Moving top of a mini slide. x is measured back from the joint with the front yoke, z up from the housing's top.

- Rail, fixed to your part: 9 mm wide, x = 1.5 to 97.5, top at z = 8.8; five M3 x 6 screws from below, tips reaching z = 12.6, 20 mm apart from x = 6.5.
- Carriage, fixed to the housing: 20 mm wide, top at z = 6.6. As the table runs out it reaches back to x = 94.9.
- Yoke: M2.5 screws at y ±10, z 9.5; 2 mm dowels at y ±6.4, z 10.
- Loads: M4 at x 10, 30 and 60, y ±10; 4 mm pins at x 20, y ±10.
- An air fitting at x 80, y −9.5 must stay reachable at home.
- Switch lug: two M1.6, 18 mm apart, on the far side.

It takes 991 N up, down or sideways, or 3.2 Nm of pitch. Width under 36 mm, top below z = 18. 3,000 a year.

Carriage and rail have to disappear inside a low table, so it is a solid bar milled hollow from below. The bar is extruded with its curved shoulders in 6063-T6, then sawn, milled and anodised.

It is 30.4 mm wide and 12 mm high, and runs 1 mm over the housing. The pocket, 25.2 mm wide and 6 mm deep, clears the carriage by 2.6 mm a side and 0.4 mm above. A 4 mm wall closes its rear, 3 mm behind the carriage's last position.

The rail lies 1.8 mm deeper, in a groove 9.05 mm wide that keeps it straight. Its screws hold in 3.8 mm of thread and end just under the top.

The M4 threads go through into the pocket, so users' screws must not enter more than 5.7 mm. A raised pad, 38 mm long, carries the front square. One rear corner is cut away over the air fitting.

The part in build123d (millimetres):

```python
"""Table. Its origin is the middle of its rear lower edge, with x toward the yoke and z up: the brief's x is 102 - x, and its z is z + 1.

RAIL_X, TABLE_X and YOKE_FACE are measured from the housing's rear face, TABLE_Z and BLOCK_Z from its base.
"""

import math
from build123d import *

MOUTH = 0.2
POINT = 140                                 # angle of the drills
PITCH = {1.6: 0.35, 2: 0.4, 2.5: 0.45, 3: 0.5, 4: 0.7, 5: 0.8}      # ISO metric coarse
BODY = 32
SEAT_DEPTH = 1.2
RAIL_W = 9
RAIL_PITCH = 20
RAIL_END = 11
RAIL_SCREWS = 5
RAIL_X = 6.5
GUIDE_H = 10
GUIDE_M = 3
YOKE_T = 8
YOKE_FACE = 112
YOKE_X = YOKE_FACE - YOKE_T
GRID, GRID_M = 20, 4                        # hole square of table and yoke
LOCATOR_D, LOCATOR_H = 4, 4                 # H8, for ISO 2338 pins
YOKE_SCREW_M = 2.5
YOKE_SCREW_Z, YOKE_TAP = 8.5, 5.8           # height over the table's underside, and thread depth
DOWEL_D = 2
DOWEL_Y, DOWEL_Z, DOWEL_HOLE = 6.4, 9, 3.6
TABLE_X, TABLE_Z, TABLE_W, TABLE_H = 2, 33, 30.4, 12
TABLE_L = YOKE_X - TABLE_X
SHOULDER_Z, SHOULDER_R = 6, 16              # the sides curve in above this height
PAD_L, PAD_H = 38, 0.3
DECK_H = TABLE_H - PAD_H
POCKET_W, POCKET_H, POCKET_R, REAR_WALL = 25.2, 6, 3.2, 4
GROOVE_X, GROOVE_PLAY, GROOVE_R = 2.6, 0.05, 1.6                    # rail seat
TAIL_Y, CUT_L, CUT_R, CUT_ANGLE = -5.3, 26.8, 4, 20
FIRST_ROW, LAST_ROW_GAP = 18, 30
SIDE_WALL = (TABLE_W - POCKET_W) / 2
SIDE_HOLE_D, SIDE_HOLE_Z, SIDE_HOLE_FRONT, SIDE_HOLE_PITCH = 3, 3.2, 4, 50
SIDE_HOLE_H, SIDE_HOLE_POINT = 0.2, 118     # they are blind cones
LUG_M, LUG_X, LUG_PITCH = 1.6, 11, 18       # for the switch lug, on the far side
BLOCK_Z = BODY - SEAT_DEPTH
GROOVE_H = BLOCK_Z + GUIDE_H - TABLE_Z
RAIL_HOLES = [RAIL_END + k * RAIL_PITCH for k in range(RAIL_SCREWS)]
TABLE_RAIL_HOLES = [(RAIL_X - TABLE_X + x, 0) for x in RAIL_HOLES]
ROW_X = YOKE_FACE - FIRST_ROW - TABLE_X
PAD_HOLES = [(x, s * GRID / 2) for x in (ROW_X, ROW_X - GRID) for s in (-1, 1)]
DECK_HOLES = [(ROW_X - GRID - LAST_ROW_GAP, s * GRID / 2) for s in (-1, 1)]
TABLE_LOCATORS = [(ROW_X - GRID / 2, s * GRID / 2) for s in (-1, 1)]
SIDE_HOLES = [(TABLE_L - SIDE_HOLE_FRONT - k * SIDE_HOLE_PITCH, SIDE_HOLE_Z) for k in (0, 1)]
LUG_HOLES = [(LUG_X + k * LUG_PITCH, SIDE_HOLE_Z) for k in (0, 1)]
YOKE_SCREWS = [(s * GRID / 2, YOKE_SCREW_Z) for s in (-1, 1)]
DOWELS = [(s * DOWEL_Y, DOWEL_Z) for s in (-1, 1)]


def across(x):
    """The plane square to the table's length at x, looking forward; its own x and y are y and z."""
    return Plane.YZ.offset(x)


def drill(plane, spots, d, depth, mouth=0.0, point=0):
    """Holes into the face that the plane lies in, with a chamfered mouth and a drill's point of that angle."""
    r = d / 2
    tip = r / math.tan(math.radians(point / 2)) if point else 0
    rim = [(r, -mouth), (r + mouth, 0)] if mouth else [(r, 0)]
    with BuildPart(mode=Mode.PRIVATE) as tool:
        with BuildSketch(Plane.XZ) as section:
            Polygon((0, 0), (0, -depth - tip), (r, -depth), *rim, align=None)
        revolve(section.sketch, Axis.Z)
    return [plane.location * Pos(*spot) * tool.part for spot in spots]


def facing(origin, normal, x_dir):
    """A face to drill from: origin, outward normal and the direction of its own x."""
    return Plane(origin=origin, z_dir=normal, x_dir=x_dir)


def tap_hole(m, depth):
    """Core diameter and drilled depth for a blind thread."""
    return m - PITCH[m], depth + 1.5 * PITCH[m]


def shoulder_y(z):
    """Half the width of table and yoke at a height over the table's underside."""
    return TABLE_W / 2 - SHOULDER_R + math.sqrt(SHOULDER_R**2 - (z - SHOULDER_Z) ** 2)


def shouldered(bottom, top, rise=0.0):
    """The outline that table and yoke share: upright sides that curve in toward the top."""
    with BuildSketch(mode=Mode.PRIVATE) as outline:
        with BuildLine():
            Polyline((0, rise + bottom), (TABLE_W / 2, rise + bottom), (TABLE_W / 2, rise + SHOULDER_Z))
            RadiusArc((TABLE_W / 2, rise + SHOULDER_Z), (shoulder_y(top), rise + top), -SHOULDER_R)
            Line((shoulder_y(top), rise + top), (0, rise + top))
            mirror(about=Plane.YZ)
        make_face()
    return outline.sketch


def cut_out_corners(past):
    """The table's cut-out: along the tail, to the rounded corner, and out through the side wall."""
    run = TABLE_W / 2 + past + TAIL_Y
    return [(-past, TAIL_Y), (CUT_L, TAIL_Y), (CUT_L + run * math.tan(math.radians(CUT_ANGLE)), TAIL_Y - run)]


pad, deck, front = Plane.XY.offset(TABLE_H), Plane.XY.offset(DECK_H), across(TABLE_L)
near, far = Plane.XZ.offset(TABLE_W / 2), facing((0, TABLE_W / 2, 0), (0, 1, 0), (1, 0, 0))
with BuildPart() as table:
    with BuildSketch(Plane.YZ):
        add(shouldered(0, TABLE_H))
    extrude(amount=TABLE_L)
    # The deck lies a little under the pad, behind a sloping step
    with BuildSketch(Plane.XZ):
        Polygon((0, DECK_H), (TABLE_L - PAD_L - PAD_H, DECK_H), (TABLE_L - PAD_L, TABLE_H), (0, TABLE_H), align=None)
    extrude(amount=TABLE_W, both=True, mode=Mode.SUBTRACT)
    # Room for the carriage, and the rail's seat
    for start, width, height, radius in ((REAR_WALL, POCKET_W, POCKET_H, POCKET_R), (GROOVE_X, RAIL_W + GROOVE_PLAY, GROOVE_H, GROOVE_R)):
        with BuildSketch():
            with Locations((start, 0)):
                RectangleRounded(TABLE_L + REAR_WALL, width, radius, align=(Align.MIN, Align.CENTER))
        extrude(amount=height, mode=Mode.SUBTRACT)
    # Cut-out over the air port
    with BuildSketch() as cut:
        corners = cut_out_corners(1)
        Polygon(*corners[::-1], (corners[0][0], corners[2][1]), align=None)
        fillet(cut.vertices().sort_by_distance((*corners[1], 0))[0], CUT_R)
    extrude(amount=TABLE_H, mode=Mode.SUBTRACT)
    add(drill(pad, PAD_HOLES, GRID_M, TABLE_H - POCKET_H, MOUTH / 2), mode=Mode.SUBTRACT)
    add(drill(deck, DECK_HOLES, GRID_M, DECK_H - POCKET_H, MOUTH / 2), mode=Mode.SUBTRACT)
    add(drill(pad, TABLE_LOCATORS, LOCATOR_D, LOCATOR_H, MOUTH, POINT), mode=Mode.SUBTRACT)
    add(drill(pad, TABLE_RAIL_HOLES, GUIDE_M, TABLE_H - GROOVE_H), mode=Mode.SUBTRACT)
    add(drill(front, YOKE_SCREWS, YOKE_SCREW_M, YOKE_TAP), mode=Mode.SUBTRACT)
    add(drill(front, YOKE_SCREWS, *tap_hole(YOKE_SCREW_M, YOKE_TAP), point=POINT), mode=Mode.SUBTRACT)
    add(drill(front, DOWELS, DOWEL_D, DOWEL_HOLE, MOUTH, POINT), mode=Mode.SUBTRACT)
    add(drill(near, SIDE_HOLES, SIDE_HOLE_D, SIDE_HOLE_H, point=SIDE_HOLE_POINT), mode=Mode.SUBTRACT)
    add(drill(far, [(x, -z) for x, z in SIDE_HOLES], SIDE_HOLE_D, SIDE_HOLE_H, point=SIDE_HOLE_POINT), mode=Mode.SUBTRACT)
    add(drill(far, [(x, -z) for x, z in LUG_HOLES], LUG_M, SIDE_WALL), mode=Mode.SUBTRACT)

result = table.part
```
